- Rear half of a toy robot's torso. It closes the torso and traps what turns in it.
- Datum: x from the centre plane, y rearward from the seam, z above the floor.
- Front half: screw bosses of 5.2 mm at x ±15, z 99.5 and x ±29, z 71.5, standing 1.5 mm past the seam; thread-forming screws 2.6 x 16 mm with 4.9 mm heads.
- Waist: the base carries the torso at z 62.4; 24 mm spigot, flange at z 65.4 to 68 with two stop ears out to 19.5 mm radius, turning ±16°.
- Arms: 12 mm journals along x at z 95.5, each with a 12 x 1.5 mm friction ring at x ±27.7; 14.8 mm flanges inside x 25.2, with stop tongues that reach 14.5 mm from the axis; lowest 46° below level; hands 41.5 mm from the axis.
- Neck: 19.4 mm sleeve with shoulders at z 91.5 and 102.85; below it a tongue at 15.5 mm radius, z 85.9 to 87.9, turns ±35° and sinks 2 mm with the head.
- Circuit board: free end at y 9, z 79.3 to 80.5.
- Backpack: hooks for slots at x 19.8 to 23, z 88 to 96 and x 9 to 17.5, z 66 to 69, both sides, catching at y 13 and y 32; pegs at (0, 97.5), (±25.7, 80.8).
- Loads: 90 N on hand, head or backpack; 110 N down on the head; 0.34 N m on waist, shoulders and neck.
- 60,000 a year.

Everything that turns lies on the seam, so this shell can carry half of each bearing and close over the parts like a lid. It is an ABS moulding with 2 mm walls, and all its inner features point rearward from the seam with draft, so the core pulls straight out.

Each shoulder wall holds half of a 12.3 mm bore. The arm's flange sits behind it and bears on about 41 mm² over both halves, so a 90 N pull along the journal gives 2.2 MPa. A sideways pull on the hand is far harder on it: it acts 41.5 mm off the axis and tips the arm, which one edge of the flange and the arm's root on the opposite side hold, some 14 mm apart. The hand is always forward of the seam. Pulled outward, it puts 90 x 48.5 / 14 = 312 N on the front half's edge, on about a quarter of the ring, 10 mm², or some 30 MPa, and the root presses on this shell with 312 - 90 = 222 N. Pulled inward, it puts 90 x 34.5 / 14 = 222 N on this shell's edge, or some 22 MPa. ABS yields at about 40 MPa, but the edge is only a 1.35 mm lip beside the friction ring's groove. It shears over about 11.5 x 1.35 = 15.5 mm², at 14 MPa here and 20 MPa in the front half, and ABS yields in shear at about 23 MPa. So this holds with little to spare, and the first mouldings must prove it.

Ribs from the back wall form the stops for waist, neck and lowered arm. The arm's tongue meets its rib end-on, where a rib is strongest.

Four towers, 7.8 mm across at the seam, take the screws. Their heads seat 9.5 mm behind the seam, and the front's bosses enter the towers by 1.5 mm, which lines the halves up before a screw bites.

The circuit board's free end cannot be seen while closing, so V-shaped jaws gather it. Outside, the backpack's seat is sunk 0.4 mm, with three peg holes and four slots; the hooks catch on ledges inside.

CAD program (CadQuery, mm):

```python
"""Torso rear."""

import math
import cadquery as cq

WALL, THIN = 2, 1.6  # shells; inner walls and ribs
DRAFT = 1
LONG_DRAFT = 0.6
PLAY = 0.15  # between mouldings that only locate each other
FAR = 200
LARGE_HOLE = 2.8
LARGE_BOSS = 5.2
LARGE_WELL = 5.4
TOWER = 7.8
BOARD = 1.2
DECK = 62
TORSO_BOTTOM, TORSO_TOP, BOSS_ENTRY = DECK + 0.4, 105, 1.5
WAIST_D = 24
WAIST_PAD, WAIST_FLANGE_Z = 65.15, (65.4, 68)
STOP_PIN = 4
SHOULDER_Z, SOCKET_X, SOCKET_D, SOCKET_LEAN, ROOT_D = 95.5, 31.8, 19.4, 10, 15.6
SHOULDER_WALL = (25.4, 29.8)
JOURNAL_D = 12
SHOULDER_RING, SHOULDER_RING_X, SHOULDER_SQUEEZE = 1.5, 27.7, 0.18  # greased: about 0.03 N m
TONGUE_X, TONGUE_D, TONGUE_L, TONGUE_TIP = (21.7, 25.2), 14.8, 12, 5  # the flange on the journal, drawn out into the arm's stop
ARM_UP = -12
ARM_DOWN = 46
ARM_SWING = (ARM_DOWN - ARM_UP) / 2
TORSO_SCREWS, TORSO_SEAT = [(side * x, z) for x, z in ((15, 99.5), (29, 71.5)) for side in (1, -1)], 9.5
HIP_R, HIP_Z, COLLAR_X = 24, 54, 14
DOME_H = 4.5
DOME_TRAVEL = 0.7
DOME_STROKE = DOME_TRAVEL + 0.4  # head and chest button press on past the contact before they meet their stops
NECK_BOARD_Z = 79.3
NECK_BOARD_END = 9
NECK_TAB_X = 8.5
NECK_STOP_R = 15.5
NECK_PRESS = 2
NECK_RANGE = 35
STEM_FOOT = NECK_BOARD_Z + BOARD + DOME_H + NECK_PRESS - DOME_STROKE
GUIDE_D = 19.4
SHELF_Z = 91.5
PACK_SIDE = 23
PACK_FOOT = 66
PACK_SUNK = 0.4
PACK_CORNER = 2.2
PACK_SEAT = [(0, 99.5), (4, 102.6), (17, 102.6), (21, 100), (PACK_SIDE, 96.5), (PACK_SIDE, 87), (31, 80.5), (33.3, 67.5), (25, 67.3), (22, PACK_FOOT), (6, PACK_FOOT), (2.5, 68.5), (2.5, 72), (0, 73)]
PACK_HOLES, PACK_HOLE = [(0, 97.5), (25.7, 80.8), (-25.7, 80.8)], 2.4
PACK_SLOTS = [((PACK_SIDE - 3.2, PACK_SIDE), (88, 96), 13), ((9, 17.5), (PACK_FOOT, PACK_FOOT + 3), 32)]  # x, z, and the y of the ledge that its hook snaps behind
TORSO = [
    [(0, -39, 60), (0, -38.5, 67), (0, -36.5, 79), (0, -33, 91), (0, -26, 101), (0, -19, 106), (0, -13, 109)],
    [(17, -38.5, 60), (17, -38, 67), (15.5, -35.5, 79), (15, -32, 91), (13, -25, 101), (10, -18, 106), (7, -12, 109)],
    [(31.5, -30.5, 60), (31.5, -30, 67), (29.5, -26.5, 79), (26, -23, 91), (22.5, -18, 101), (19, -14, 106), (14, -9, 109)],
    [(37.5, -13, 60), (37.5, -13, 67), (35.5, -12, 79), (31, -11, 91), (27.5, -9, 101), (24, -7, 106), (19, -5, 109)],
    [(39, 0, 60), (39, 0, 67), (37, 0, 79), (32.5, 0, 91), (29, 0, 101), (25.5, 0, 106), (20, 0, 109)],
    [(37.5, 13, 60), (37.5, 13, 67), (35.5, 12, 79), (31, 11, 91), (27.5, 9, 101), (24, 7, 106), (19, 5, 109)],
    [(31.5, 29.5, 60), (31, 29, 67), (28.5, 27.5, 79), (24.5, 23.5, 91), (21, 17.5, 101), (18, 14, 106), (14, 9, 109)],
    [(17, 38.5, 60), (16.5, 38, 67), (15, 35, 79), (13, 28.5, 91), (10.5, 22, 101), (9, 17.5, 106), (7, 12, 109)],
    [(0, 40.5, 60), (0, 40, 67), (0, 37.5, 79), (0, 30.5, 91), (0, 24.5, 101), (0, 19, 106), (0, 13, 109)],
]


def blend(cage, steps=3, closed=False):
    """Points on the cubic B-spline of a row of control points; it never overshoots them, so draft in the cage is draft on the skin."""
    ends = [cage[-1], *cage, *cage[:2]] if closed else [[2 * a - b for a, b in zip(cage[0], cage[1])], *cage, [2 * a - b for a, b in zip(cage[-1], cage[-2])], cage[-1]]
    points = []
    for k in range(len(cage) * steps if closed else (len(cage) - 1) * steps + 1):
        i, t = k // steps, k % steps / steps
        weights = ((1 - t) ** 3, 3 * t**3 - 6 * t * t + 4, -3 * t**3 + 3 * t * t + 3 * t + 1, t**3)
        points.append(tuple(sum(w * v for w, v in zip(weights, column)) / 6 for column in zip(*ends[i:i + 4])))
    return points


def sections(cage, around=3, along=3):
    """Closed sections round a cage and its mirror image."""
    ribs = [blend(rib, along) for rib in cage]
    ribs += [[(-x, y, z) for x, y, z in rib] for rib in ribs[-2:0:-1]]
    return [[cq.Vector(*p) for p in blend(ring, around, closed=True)] for ring in zip(*ribs)]


def sculpt(rings, depth=0):
    """The solid lofted through closed sections; with depth, its skin lies that much further in."""
    middle = [sum(ring, cq.Vector()) * (1 / len(ring)) for ring in rings]
    turning = [sum(((a - m).cross(b - m) for a, b in zip(ring, ring[1:] + ring[:1])), cq.Vector()).normalized() for ring, m in zip(rings, middle)]
    half, last, wires = len(rings) // 2, len(rings) - 1, []
    hand = math.copysign(1, turning[half].dot(middle[half + 1] - middle[half - 1]))
    for i, ring in enumerate(rings):
        before, after = rings[max(i - 1, 0)], rings[min(i + 1, last)]
        points = [p - (ring[(j + 1) % len(ring)] - ring[j - 1]).cross(after[j] - before[j]).normalized() * (hand * depth) for j, p in enumerate(ring)]
        if i in (0, last):  # the ends are flat
            centre = sum(points, cq.Vector()) * (1 / len(points))
            points = [p - turning[i] * (p - centre).dot(turning[i]) for p in points]
        wires.append(cq.Wire.assembleEdges([cq.Edge.makeSpline(points, periodic=True, parameters=list(range(len(points) + 1)))]))
    return cq.Workplane(obj=cq.Solid.makeLoft(wires))


def flipped(points):
    """The other half of a symmetric outline, in the order that continues it."""
    return [(-u, v) for u, v in points[::-1] if u]


def prism(points, start, end):
    """An outline in y and z, drawn out along x."""
    return cq.Workplane("YZ", origin=(start, 0, 0)).polyline(points).close().extrude(end - start)


def block(x, y, z, draft=LONG_DRAFT):
    """A box between limits, or a rib that thickens toward +y by its draft."""
    (x0, x1), (y0, y1), (z0, z1) = (sorted(pair) for pair in (x, y, z))
    wider = 2 * (y1 - y0) * slope(draft)
    foot = cq.Workplane("XZ", origin=((x0 + x1) / 2, y1, (z0 + z1) / 2)).rect(x1 - x0 + wider, z1 - z0 + wider)
    return foot.extrude(y1 - y0, taper=draft)


def rod(d, start, end, draft=0):
    """A round pin or hole, d across at its start, that widens toward its end by its draft."""
    start = cq.Vector(*start)
    way = cq.Vector(*end) - start
    if draft:
        return cq.Workplane(obj=cq.Solid.makeCone(d / 2, d / 2 + way.Length * slope(draft), way.Length, start, way))
    return cq.Workplane(obj=cq.Solid.makeCylinder(d / 2, way.Length, start, way))


def beyond(point, normal):
    """The space on the far side of a leaning plane."""
    return cq.Workplane(cq.Plane(origin=point, normal=normal)).rect(60, 60).extrude(30)


def slope(degrees):
    return math.tan(math.radians(degrees))


def polar(r, degrees):
    return r * math.cos(math.radians(degrees)), r * math.sin(math.radians(degrees))


def slab(low, high):
    """All between two levels, each drafted away from the seam of the torso halves."""
    rise = 60 * slope(LONG_DRAFT)
    return prism([(-60, low + rise), (0, low), (60, low + rise), (60, high - rise), (0, high), (-60, high - rise)], -60, 60)


def torso_skin(depth=0):
    return sculpt(sections(TORSO[::-1]), depth)


def shoulder_socket(side):
    barrel = rod(SOCKET_D, (side * 20, 0, SHOULDER_Z), (side * 40, 0, SHOULDER_Z))
    lean = beyond((side * SOCKET_X, 0, SHOULDER_Z), (side, slope(DRAFT), slope(SOCKET_LEAN)))
    return barrel.cut(lean).edges("%ELLIPSE").fillet(0.7)


def torso_room(depth=WALL):
    return torso_skin(depth).intersect(slab(TORSO_BOTTOM + depth, TORSO_TOP - depth))


def tongue(turn):
    """The flange on an arm's journal and the stop that it is drawn out into, in y and z; it hangs plumb at the middle of the arm's swing."""
    root, tip = TONGUE_D / 2, TONGUE_TIP / 2
    lean = -math.degrees(math.asin((root - tip) / TONGUE_L))
    (a, b), (c, d) = polar(root, lean), (polar(tip, lean)[0], polar(tip, lean)[1] - TONGUE_L)
    return (
        cq.Workplane("YZ", origin=(-FAR, 0, SHOULDER_Z))
        .moveTo(a, b)
        .threePointArc((0, root), (-a, b))
        .lineTo(-c, d)
        .threePointArc((0, -TONGUE_L - tip), (c, d))
        .close()
        .extrude(2 * FAR)
        .rotate((0, 0, SHOULDER_Z), (1, 0, SHOULDER_Z), turn)
    )


def shoulder_bearing(side):
    """The journal's bore, and the friction ring's groove, which is eased at the seam so that the halves do not pinch the ring."""
    inner, outer = SHOULDER_WALL
    r, groove, flanks = JOURNAL_D / 2 + PLAY, JOURNAL_D / 2 + SHOULDER_RING - SHOULDER_SQUEEZE, (SHOULDER_RING_X - 0.95, SHOULDER_RING_X + 0.95)
    bore = [(0, inner - 0.2), (r + 0.5, inner - 0.2), (r, inner + 0.3), (r, flanks[0]), (groove, flanks[0]), (groove, flanks[1]), (r, flanks[1]), (r, outer - 0.3), (r + 0.5, outer + 0.2), (0, outer + 0.2)]
    ease = [(0, groove + 0.3), polar(groove - 0.1, 60), polar(groove - 0.1, -60), (0, -groove - 0.3)]
    turned = (
        cq.Workplane("XZ", origin=(0, 0, SHOULDER_Z))
        .polyline([(side * x, radius) for radius, x in bore])
        .close()
        .revolve(360, (0, 0), (1, 0))
    )
    return turned.union(prism(ease + flipped(ease), side * flanks[0], side * flanks[1]).translate((0, 0, SHOULDER_Z)))


def torso_half():
    """Skin, sockets, bearings for waist and arms, the arms' stops, and the seats of the neck's guide."""
    wall_y = (0, 42)
    inner, outer = SHOULDER_WALL
    stop_z, stop_y = polar(TONGUE_L, ARM_SWING)
    ribs = [block((-14.5, 14.5), wall_y, (TORSO_BOTTOM, WAIST_PAD)), block((-12.5, 12.5), wall_y, (SHELF_Z - 0.11 - THIN, SHELF_Z - 0.11))]
    for side in (1, -1):
        stop = block((side * (TONGUE_X[0] + 0.2), side * (inner + 0.8)), (stop_y + 1.7, 32), (SHOULDER_Z - stop_z - 1.5, SHOULDER_Z - stop_z + 1.8))
        ribs += [block((side * inner, side * 45), wall_y, (SHOULDER_Z - TONGUE_D / 2 - 1.4, TORSO_TOP)),
                 block((side * (outer - 1), side * 45), wall_y, (SHOULDER_Z - SOCKET_D / 2, SHOULDER_Z)),
                 stop.cut(tongue(ARM_SWING))]
    at = lambda x: (x, 0, SHOULDER_Z)

    half, proud = torso_skin(), torso_skin(-0.25)
    for side in (1, -1):
        half = half.union(rod(2 * HIP_R, (side * 26, 0, HIP_Z), (side * 60, 0, HIP_Z)).intersect(proud))
    half = half.intersect(slab(TORSO_BOTTOM, TORSO_TOP))
    half = half.union(shoulder_socket(1)).union(shoulder_socket(-1))
    half = half.intersect(cq.Workplane("XY").box(2 * FAR, FAR, 2 * FAR, centered=(True, False, True)))
    half = half.cut(cq.Workplane(obj=torso_room().val().cut(*(part.val() for part in ribs + rear_fittings()))))
    for side in (1, -1):
        half = half.cut(shoulder_bearing(side))
        for d, floor, out, flare in ((ROOT_D + 0.6, outer, side, 8), (TONGUE_D + 0.6, inner, -side, 0)):
            drafted = beyond(at(side * floor), (out, -slope(LONG_DRAFT), 0))
            half = half.cut(rod(d, at(side * floor - 0.2 * out), at(side * floor + 5 * out), flare).intersect(drafted))
    half = half.cut(rod(WAIST_D + 0.3, (0, 0, DECK), (0, 0, WAIST_PAD + 1)))
    return half.cut(rod(GUIDE_D + 0.1, (0, 0, SHELF_Z - 3), (0, 0, TORSO_TOP + 1)))


def rear_fittings():
    """Screw towers, the stops of waist and neck, the lip over the waist's flange, the ribs that hold the neck board, and the ledges for the backpack's hooks."""
    lip = WAIST_FLANGE_Z[1] + 0.3
    fittings = [rod(TOWER, (x, 0, z), (x, 42, z), DRAFT) for x, z in TORSO_SCREWS]
    fittings += [block((-STOP_PIN / 2, STOP_PIN / 2), (WAIST_D / 2 + 3.3, 42), (TORSO_BOTTOM, lip + 0.5)), block((-6, 6), (WAIST_D / 2 - 1, 42), (lip, lip + 1.2))]
    neck = polar(NECK_STOP_R, NECK_RANGE)[1] + STOP_PIN / 2
    (_, flank_z, flank_y), (foot_x, _, foot_y) = PACK_SLOTS
    for side in (1, -1):
        fittings += [block((side * neck, side * (neck + 2.2)), (9, 42), (STEM_FOOT - NECK_PRESS - 0.2, SHELF_Z - 1)),
                     block((side * (NECK_TAB_X - 0.6), side * (NECK_TAB_X + 0.6)), (NECK_BOARD_END - 6, 42), (NECK_BOARD_Z - 2.8, NECK_BOARD_Z + BOARD + 2.5)),
                     block((side * (PACK_SIDE - 0.5), side * (SHOULDER_WALL[0] + 1)), (flank_y, 42), (flank_z[0] + 0.4, flank_z[1] - 0.4)),
                     block([side * x for x in (foot_x[0] + 0.4, foot_x[1] - 0.4)], (foot_y, 42), (TORSO_BOTTOM + 1, PACK_FOOT + 0.5))]
    return fittings


def pack_openings():
    """The three holes and four slots in the back."""
    inside = torso_skin(WALL + 0.6)
    holes = [rod(PACK_HOLE, (x, 14, z), (x, 45, z), DRAFT).cut(inside) for x, z in PACK_HOLES]
    return holes + [block([side * u for u in x], (ledge - 0.2, 45), z) for x, z, ledge in PACK_SLOTS for side in (1, -1)]


def pack_outline():
    """The backpack's seat."""
    return cq.Sketch().polygon([*PACK_SEAT, *flipped(PACK_SEAT), PACK_SEAT[0]]).vertices().fillet(PACK_CORNER)


low, high = NECK_BOARD_Z, NECK_BOARD_Z + BOARD + 0.4
jaws = [(0, low - 3.6), (NECK_BOARD_END - 2.5, low), (NECK_BOARD_END + 0.4, low), (NECK_BOARD_END + 0.4, high), (NECK_BOARD_END - 2.5, high), (0, high + 2.6)]

rear = torso_half()
seat = cq.Workplane("XZ", origin=(0, 10, 0)).placeSketch(pack_outline()).extrude(-35)
rear = rear.cut(seat.cut(torso_skin(PACK_SUNK)))
inside = torso_skin(0.3)
for side in (1, -1):
    rear = rear.cut(block((side * COLLAR_X - 0.3, side * COLLAR_X + 0.3), (10, 30), (102, TORSO_TOP + 1), draft=0).cut(inside))
for x, z in TORSO_SCREWS:
    rear = (
        rear.cut(rod(LARGE_WELL, (x, TORSO_SEAT, z), (x, 42, z), DRAFT))
        .cut(rod(LARGE_HOLE, (x, TORSO_SEAT, z), (x, 0, z), DRAFT))
        .cut(rod(LARGE_BOSS + 0.2, (x, 0, z), (x, BOSS_ENTRY, z)))
    )
for opening in pack_openings():
    rear = rear.cut(opening)
rear = rear.cut(prism(jaws, -NECK_TAB_X - 1, NECK_TAB_X + 1))  # they gather the neck board's end as the torso closes

result = rear
```
